This part closes the open end of a wrist joint on a robot arm that gets knocked in use.

The housing's end face is 80 mm in diameter; measure from it. Its pocket is 74 mm wide, with four screw bosses that reach in to a 64 mm circle. They have M2.5 threads, 7.5 mm deep, on a 74 mm circle at 45° to the side port. A soft sponge gasket, 1 mm thick, lies on the face and seals when squeezed by 25 to 30% all round. Notches in it, 5.3 mm wide round each screw and open to the edge, leave the screws outside the sealed room.

Button-head screws are used, 4.7 mm across and 1.4 high. Their heads shouldn't catch on clothing. Keep within 3 mm below the face, as electronics lie beneath. 3,000 are needed a year, and our supplier's metal dies have no side slides.

At 3,000 a year a flat aluminium lid suits die casting, provided that everything draws along the axis. So the lip, the feet and the screw holes taper, and the notches' flanks lean 3°.

Four feet, 5 mm wide and 0.72 mm high, stand on the housing under the screws. They stop the cap there and squeeze the gasket by 28%, however hard the screws are turned. A lip, 63.4 mm across at the housing's face and 1.5 mm deep, drops between the bosses and centres the cap with 0.3 mm of play all round.

A rounded bead, 4 mm above the housing's face, runs round the edge and takes the knocks. Inside it the middle is sunk to 2.5 mm. The screws sit in 5.3 mm notches through the bead, open to the edge. Their seats are 2.2 mm up, so the heads end at 3.6 mm, below the bead's top.

The part in CadQuery (millimetres):

```python
"""Small cap."""

import cadquery as cq

CLEAR = {2.5: 2.9}
FOUR = [45 + 90 * k for k in range(4)]
CAP_T, CAP_EDGE, CAP_BEAD, CAP_SLOPE, CAP_DISH, CAP_SEAT, CAP_NOTCH = 4, 2, 3.2, 2, 1.5, 2.2, 5.3
CAP_LIP = 1.5
CAP_FOOT = 5
GASKET_GAP = 0.72
BOSS_R = 3
RIB_DRAFT = 3


class Size:
    """The wrist joint's sizes. The cap uses only d, and the r, boss_pcd and cap_pcd that follow from it."""

    def __init__(self, d):
        self.r = d / 2
        self.boss_pcd, self.cap_pcd = d - 10, d - 6


SMALL = Size(d=80)


def cap_blank(s):
    """The cap before its notches: a thin round bead, a sunk middle, and a lip that centres it between the bosses."""
    lip, draft, dish = s.boss_pcd / 2 - BOSS_R - 0.2, 0.15, CAP_T - CAP_DISH
    return (
        cq.Workplane("XZ")
        .polyline([(0, 0), (lip - 2, 0), (lip - 2 + draft, -CAP_LIP), (lip - 2 * draft, -CAP_LIP),
                   (lip, GASKET_GAP), (s.r, GASKET_GAP), (s.r - draft, CAP_T), (s.r - CAP_BEAD, CAP_T),
                   (s.r - CAP_BEAD - CAP_SLOPE, dish), (0, dish)])
        .close()
        .revolve(360, (0, 0, 0), (0, 1, 0))
        .edges("%CIRCLE")
        .filter(lambda e: e.Center().z > dish - 0.1)
        .fillet(CAP_EDGE)
        .edges("%CIRCLE")
        .filter(lambda e: abs(e.Center().z - GASKET_GAP) < 0.1 and e.radius() < lip + 0.1)
        .fillet(0.5)
    )


def screw_notches(s, z):
    """A notch round each cap screw, open to the edge."""
    return (
        cq.Workplane("XY", origin=(0, 0, z))
        .polarArray((s.cap_pcd + CAP_NOTCH) / 2, FOUR[0], 360, len(FOUR))
        .slot2D(2 * CAP_NOTCH, CAP_NOTCH)
        .extrude(CAP_T, taper=-RIB_DRAFT)
    )


s = SMALL

screws = cq.Workplane("XY").polarArray(s.cap_pcd / 2, FOUR[0], 360, len(FOUR))
foot = cq.Solid.makeCone(CAP_FOOT / 2 - 0.05, CAP_FOOT / 2, GASKET_GAP)
hole = cq.Solid.makeCone(CLEAR[2.5] / 2 + 0.15, CLEAR[2.5] / 2, CAP_SEAT)

result = (
    cap_blank(s)
    .cut(screw_notches(s, CAP_SEAT))
    .union(screws.eachpoint(lambda loc: foot.moved(loc)))
    .cut(screws.eachpoint(lambda loc: hole.moved(loc)))
)
```
